This part carries everything on a three-inch racing quadcopter, 2,000 a year, and must take 2.8 N of lift at each motor as well as knocks against gates. From the craft's centre, with y toward the tail, the motors stand at (±54, -39.6) and (±49, 39.6), each held by four M2 screws on any circle from 9 to 12 mm, with a shaft end and 4 mm clip turning at its centre down to 1.6 mm below the mounting face; M3 roof posts stand at (±10.6, -50.6) and (±7.2, 22.9), and M2 camera screws at (±7, -29). Control boards centred at (0, -5.8) use M3 on a 30.5 mm square and M2 on a 20 mm square, and a 12 x 1 mm strap passes down at x ±11.5, y -5.8, round a battery below. A radio receiver is taped on top, over 9 x 10 mm centred at (0, 32.5).

Four motors and a central stack in one plane suit a single routed sheet: no arm joints, and every hole is cut in one setting. The sheet is 2.5 mm carbon-epoxy. Phenolic of that thickness would carry the flight load but is too weak for the knocks against gates that every one of these frames must take; carbon-epoxy is about five times as strong. Carbon also conducts and screens radio, so the control boards stand off it on nylon spacers and screws, and the receiver's aerial runs out past the tail.

The front arms are 12 wide with a 3 mm lengthwise slot to save mass. At the slot's inner end, 30 mm from the motor, 2.8 N gives 84 N mm / (9 x 2.5²/6) = 9 MPa. The rear arms are 13.4 wide.

Each motor pad is 19.6 wide. Its M2 slots run radially from the 9 to the 12 mm circle, so both motor patterns fit, and a 4.8 hole clears the turning clip by 0.4 all round. The strap slots are 2.4 x 14.4, which lets the strap be threaded by hand. Inside corners are rounded for the cutter and to spread stress at the arm roots.

CAD program (CadQuery, mm):

```python
"""Bottom plate."""

import math
import cadquery as cq

BATTERY_W = 22
STRAP_T = 1
BOTTOM_T = 2.5  # carbon-epoxy sheet, for every frame
FRONT_POST, REAR_POST = (10.6, -50.6), (7.2, 22.9)
FRONT_MOTOR, REAR_MOTOR = (54, -39.6), (49, 39.6)
STACK_Y, STACK_PITCH, SMALL_PITCH = -5.8, 30.5, 20  # the two standard board patterns
M3_CLEAR, M2_CLEAR = 3.2, 2.2
FRONT_ARM_ANGLE, REAR_ARM_ANGLE, FRONT_PAD_ANGLE = -6, 26, -1
FRONT_ARM_W, REAR_ARM_W = 12, 13.4
MOTOR_PAD_W, MOTOR_PAD_END, MOTOR_PAD_SHOULDER, MOTOR_PAD_NECK, MOTOR_PAD_R = 19.6, 10.2, 6.3, 11.3, 3.5
ARM_SLOT_W, ARM_SLOT_L, ARM_SLOT_BACKS = 3, 20.5, (21.2, 23.6, 23.6, 21.2)
NOSE_X, NOSE_Y, NOSE_R = 14.2, -54.3, 4
WAIST_X, WAIST_L, NOTCH_X, NOTCH_L = 21.8, 21, 19, 37
FRONT_ROOT, FRONT_NOTCH, REAR_NOTCH, REAR_ROOT = 39.5, 35.8, 35, 33  # arm edges end so far from the motor, but the outline shifts the rear two to 36 and 30
TAIL_ROOT, TAIL_TIP = (8, 31.3), (4.5, 40)
MOTOR_CIRCLES, MOTOR_RELIEF = (9, 12), 4.8  # 1104 and 1306 motor patterns
NOSE_HOLE, NOSE_SLOT, NOSE_SLOT_L, NOSE_SLOT_W = (8.5, -39), (5.5, -43), 5, 2.6
STRAP_SLOT_W, STRAP_SLOT_L = 2.4, 14.4
BELLY_WINDOW_W, BELLY_WINDOW_L, WINDOW_R = 9, 22, 2.5
PIVOT_Y = -29
BRACKET_SCREW_X = 7
STRAP_X = (BATTERY_W + STRAP_T) / 2


def polar(length, angle, start=(0, 0)):
    return start[0] + length * math.cos(math.radians(angle)), start[1] + length * math.sin(math.radians(angle))


def beside(motor, angle, along, across):
    """A place along and across the line that passes a motor at that angle."""
    return polar(across, angle + 90, polar(along, angle, motor))


def pair(point):
    return [(point[0], point[1]), (-point[0], point[1])]


def square(pitch, y=0):
    return [(a * pitch / 2, y + b * pitch / 2) for a in (1, -1) for b in (-1, 1)]


def symmetric_outline(half):
    """An outline through corners (x, y, radius) and their mirror images."""
    corners = half + [(-x, y, r) for x, y, r in reversed(half) if x]
    points = [cq.Vector(x, y, 0) for x, y, _ in corners]
    sketch = cq.Workplane("XY")
    for i, (_, _, r) in enumerate(corners):
        corner = points[i]
        back = (points[i - 1] - corner).normalized()
        ahead = (points[(i + 1) % len(points)] - corner).normalized()
        half_angle = back.getAngle(ahead) / 2
        setback = r / math.tan(half_angle)
        start, end = corner + back * setback, corner + ahead * setback
        middle = corner + (back + ahead).normalized() * (r / math.sin(half_angle) - r)
        sketch = sketch.lineTo(start.x, start.y) if i else sketch.moveTo(start.x, start.y)
        sketch = sketch.threePointArc((middle.x, middle.y), (end.x, end.y))
    return sketch.close()


MOTORS = [(FRONT_MOTOR, FRONT_ARM_ANGLE), (REAR_MOTOR, REAR_ARM_ANGLE),
          (pair(REAR_MOTOR)[1], 180 - REAR_ARM_ANGLE), (pair(FRONT_MOTOR)[1], 180 - FRONT_ARM_ANGLE)]
POSTS = pair(FRONT_POST) + pair(REAR_POST)
BRACKET_SCREWS = pair((BRACKET_SCREW_X, PIVOT_Y))
SCREW_ANGLES = range(45, 360, 90)


def motor_pad(motor, arm_angle, pad_angle, arm_w):
    """The corners of a motor pad, from the arm's front edge round to its rear edge."""
    w = MOTOR_PAD_W / 2
    return [(*beside(motor, arm_angle, -MOTOR_PAD_NECK, -arm_w / 2), 5), (*beside(motor, pad_angle, -MOTOR_PAD_SHOULDER, -w), 4),
            (*beside(motor, pad_angle, MOTOR_PAD_END, -w), MOTOR_PAD_R), (*beside(motor, pad_angle, MOTOR_PAD_END, w), MOTOR_PAD_R),
            (*beside(motor, pad_angle, -MOTOR_PAD_SHOULDER, w), 4), (*beside(motor, arm_angle, -MOTOR_PAD_NECK, arm_w / 2), 5)]


outline = symmetric_outline([
    (NOSE_X, NOSE_Y, NOSE_R), (*beside(FRONT_MOTOR, FRONT_ARM_ANGLE, -FRONT_ROOT, -FRONT_ARM_W / 2), 5),
    *motor_pad(FRONT_MOTOR, FRONT_ARM_ANGLE, FRONT_PAD_ANGLE, FRONT_ARM_W),
    (*beside(FRONT_MOTOR, FRONT_ARM_ANGLE, -FRONT_NOTCH, FRONT_ARM_W / 2), 3.5),
    (NOTCH_X, STACK_Y - NOTCH_L / 2, 5), (WAIST_X, STACK_Y - WAIST_L / 2, 10), (WAIST_X, STACK_Y + WAIST_L / 2, 10), (NOTCH_X, STACK_Y + NOTCH_L / 2, 5),
    (*beside(REAR_MOTOR, REAR_ARM_ANGLE, -REAR_NOTCH - 1, -REAR_ARM_W / 2), 4),
    *motor_pad(REAR_MOTOR, REAR_ARM_ANGLE, REAR_ARM_ANGLE, REAR_ARM_W),
    (*beside(REAR_MOTOR, REAR_ARM_ANGLE, -REAR_ROOT + 3, REAR_ARM_W / 2 + 0.8), 20), (*TAIL_ROOT, 2), (*TAIL_TIP, 3)])
plate = outline.extrude(BOTTOM_T).faces(">Z").workplane(origin=(0, 0, BOTTOM_T))

for (motor, angle), back in zip(MOTORS, ARM_SLOT_BACKS):
    plate = (plate.pushPoints([polar(-back, angle, motor)]).slot2D(ARM_SLOT_L, ARM_SLOT_W, angle)
             .pushPoints([motor]).circle(MOTOR_RELIEF / 2))
    for screw_angle in SCREW_ANGLES:
        plate = (plate.pushPoints([polar(sum(MOTOR_CIRCLES) / 4, angle + screw_angle, motor)])
                 .slot2D((MOTOR_CIRCLES[1] - MOTOR_CIRCLES[0]) / 2 + M2_CLEAR, M2_CLEAR, angle + screw_angle))
    plate = plate.cutThruAll()

window = cq.Sketch().rect(BELLY_WINDOW_W, BELLY_WINDOW_L).vertices().fillet(WINDOW_R)
result = (
    plate
    .pushPoints(pair(NOSE_SLOT)).slot2D(NOSE_SLOT_L, NOSE_SLOT_W, 90).cutThruAll()
    .pushPoints(pair((STRAP_X, STACK_Y))).slot2D(STRAP_SLOT_L, STRAP_SLOT_W, 90).cutThruAll()
    .pushPoints([(0, STACK_Y)]).placeSketch(window).cutThruAll()
    .pushPoints(POSTS + square(STACK_PITCH, STACK_Y)).hole(M3_CLEAR)
    .pushPoints(square(SMALL_PITCH, STACK_Y) + pair(NOSE_HOLE) + BRACKET_SCREWS).hole(M2_CLEAR)
)
```
